An outdoor transformer tank is slid against its switchgear housing, and a rubber gasket seals round the bushings that pass between them. At each end of the tank, an upright seat is needed for that gasket. It also screens the 46 mm space between tank and housing from the side.

- Datum: the outer face of the tank's end wall, y inward; z 0 on the tank's floor.
- The end wall is 6 thick. Its edge toward the housing can be cut to suit.
- The gasket is fixed to the housing. It covers y −15 to 10 from z 1,082 upward, is 8 thick, and must be squeezed to 6.
- The floor's edge is at y −25. The lid's rim begins at z 1,327 and carries the seat on upward.
- Rain and wind; 600 pieces a year.

The gasket's strip is 25 mm wide and lies on both sides of a 6 mm wall. A flange folded from that wall would reach to one side only. So I put a separate flat bar across the wall's edge: 35 × 8 mm, from y −25 to 10.

Its outer edge is flush with the floor's. The 25 mm outside the wall also leave room for a weld in the corner.

The bar's face stands 6 mm from the housing, which squeezes the gasket by 25%. It runs the full 1,327 mm from floor to rim, although the gasket needs only the top. Below the gasket it narrows the open space from 46 mm to 6.

S235 flat bar is sawn to length and painted with the tank after welding.

The model, in OpenSCAD:

```openscad
// Tank collar. x 0 is its back, on the end wall's edge, and x points to the housing; z 0 is the tank's floor.
// y 0 is the middle of its width, which lies at y -7.5 from the end wall's outer face.

$fn = 96;

SOLE_T = 16;
SKID_H = 160;
SKID_TOP = SOLE_T + SKID_H;
TANK_Y = 200;
FOOT_H = 60;
TANK_FLOOR_T = 12;
TANK_LIP = 25;
TANK_Z = SKID_TOP + FOOT_H + TANK_FLOOR_T;
RIM_Z = 1575;
TANK_H = RIM_Z - TANK_Z;
COLLAR_T = 8;
COLLAR_Y = [TANK_Y - TANK_LIP, TANK_Y + 10];  // its edges; the end wall's outer face is at TANK_Y

collar_w = COLLAR_Y[1] - COLLAR_Y[0];

translate([0, -collar_w / 2, 0])
    cube([COLLAR_T, collar_w, TANK_H]);
```
